- Protects a servo's lead on a hand exoskeleton from being caught or pulled.
- Datum: the servo's shaft axis at its linkage's middle plane. x runs outward along the shaft, y forward, z up from the base; the shaft is at z 28.5.
- The servo is 16 mm wide, ends at x 37.2 and rises to z 36.5. Up to x 25.5 a band round it is 19.6 mm wide.
- The band has a key on its rear: x 18.5 to 24.5, z 25.2 to 30.8, rear face at y -13, with an M2 thread at its centre.
- Three 1.2 mm wires, one above another, leave the servo's end at z 23.2. They turn round its rear corner and run inward at y -14.4.
- It must come off without disturbing the servo.
- Knocks, and a 750 mm fall. Ten a year.

Only the servo's outer end and rear need covering, so the guard is a hook-shaped shell and the servo's top stands through it. It is printed in PA12, with 1.2 mm sides and a 1.4 mm roof.

It reaches from z 21 to 32, just below the wires and over the key. The outer rear corner has a 14 mm radius, so the wires turn gently and a sleeve slides off. Inside, a wall follows the servo's end, and the wires pass beneath it.

The band's key places the guard: a pocket with 0.2 mm a side slides over it, so one M2 screw from behind is enough and the guard can't turn. Under the screw's head 2.4 mm of nylon remains, and the head is sunk flush. The shell starts at x 17, just inboard of that pocket's wall.

The part in CadQuery (millimetres):

```python
"""Right front guard."""

import cadquery as cq

M2_CLEAR = 2.4
M2_HEAD_ROOM = 4.8
FIT = 0.2
ROOT_HEIGHT = 2.5
SHAFT_RISE = 26
SERVO_LEVEL = 12.2
SERVO_DEPTH = 25
SERVO_WIDTH = 16
SERVO_NOSE = 8
SERVO_END = SERVO_LEVEL + SERVO_DEPTH
SHAFT_Z = ROOT_HEIGHT + SHAFT_RISE
SERVO_TOP = SHAFT_Z + SERVO_NOSE
BAND_TO = 25.5
BAND_WALL = 1.4
SERVO_ROOM = 0.4  # between the servo and its band or guard
BAND_INNER = SERVO_WIDTH / 2 + SERVO_ROOM
BAND_OUTER = BAND_INNER + BAND_WALL
GUARD_SCREW_X, GUARD_SCREW_Z, GUARD_KEY_W, GUARD_KEY_H, GUARD_KEY_Y = 21.5, 28, 6, 5.6, -13
GUARD_SCREW_SEAT = GUARD_KEY_Y - 2.4
GUARD_TOP, GUARD_BOTTOM, GUARD_ROOF, GUARD_SKIRT, GUARD_EDGE = 32, 21, 30.6, 1.2, 1.2
GUARD_REAR, GUARD_FRONT, GUARD_OUTER, GUARD_CORNER = -17, 4.5, 43, 14
FRONT_GUARD_FROM = 17


def slab(xs, ys, zs):
    """A box between limits."""
    size = [b - a for a, b in (xs, ys, zs)]
    return cq.Workplane("XY", origin=(xs[0], ys[0], zs[0])).box(*size, centered=False)


start = FRONT_GUARD_FROM


def plan(inset):
    return (
        cq.Workplane("XY", origin=(0, 0, GUARD_BOTTOM))
        .moveTo(start - inset, GUARD_REAR + inset)
        .lineTo(GUARD_OUTER - GUARD_CORNER, GUARD_REAR + inset)
        .tangentArcPoint((GUARD_OUTER - inset, GUARD_REAR + GUARD_CORNER), relative=False)
        .lineTo(GUARD_OUTER - inset, GUARD_FRONT - inset)
        .lineTo(start - inset, GUARD_FRONT - inset)
        .close()
    )


guard = plan(0).extrude(GUARD_TOP - GUARD_BOTTOM).faces(">Z").edges().fillet(GUARD_EDGE)
guard = guard.cut(plan(GUARD_SKIRT).extrude(GUARD_ROOF - GUARD_BOTTOM))

key = (GUARD_SCREW_X - GUARD_KEY_W / 2 - FIT, GUARD_SCREW_X + GUARD_KEY_W / 2 + FIT)
inner = (GUARD_SCREW_Z - GUARD_KEY_H / 2, GUARD_ROOF)  # a boss for the screw, and a wall round the servo's end
guard = (
    guard
    .union(slab((key[0] - GUARD_SKIRT, key[1] + GUARD_SKIRT), (GUARD_REAR + GUARD_SKIRT, 0), inner))
    .union(slab((key[1], SERVO_END + SERVO_ROOM + GUARD_SKIRT), (-BAND_OUTER - FIT, GUARD_FRONT - GUARD_SKIRT), inner))
)

screw_hole = (
    cq.Workplane("XZ", origin=(GUARD_SCREW_X, GUARD_REAR, GUARD_SCREW_Z))
    .circle(M2_CLEAR / 2)
    .extrude(GUARD_REAR)
)
head_room = (
    cq.Workplane("XZ", origin=(GUARD_SCREW_X, GUARD_SCREW_SEAT, GUARD_SCREW_Z))
    .circle(M2_HEAD_ROOM / 2)
    .extrude(-GUARD_REAR)
)
guard = (
    guard
    .cut(slab((0, SERVO_END + SERVO_ROOM), (-BAND_INNER, BAND_OUTER), (0, SERVO_TOP)))
    .cut(slab((0, BAND_TO + FIT), (-BAND_OUTER - FIT, 0), (0, SERVO_TOP)))
    .cut(slab(key, (GUARD_KEY_Y, 0), (GUARD_BOTTOM, GUARD_SCREW_Z + GUARD_KEY_H / 2 + FIT / 2)))
    .cut(screw_hole)
    .cut(head_room)
)

result = guard
```
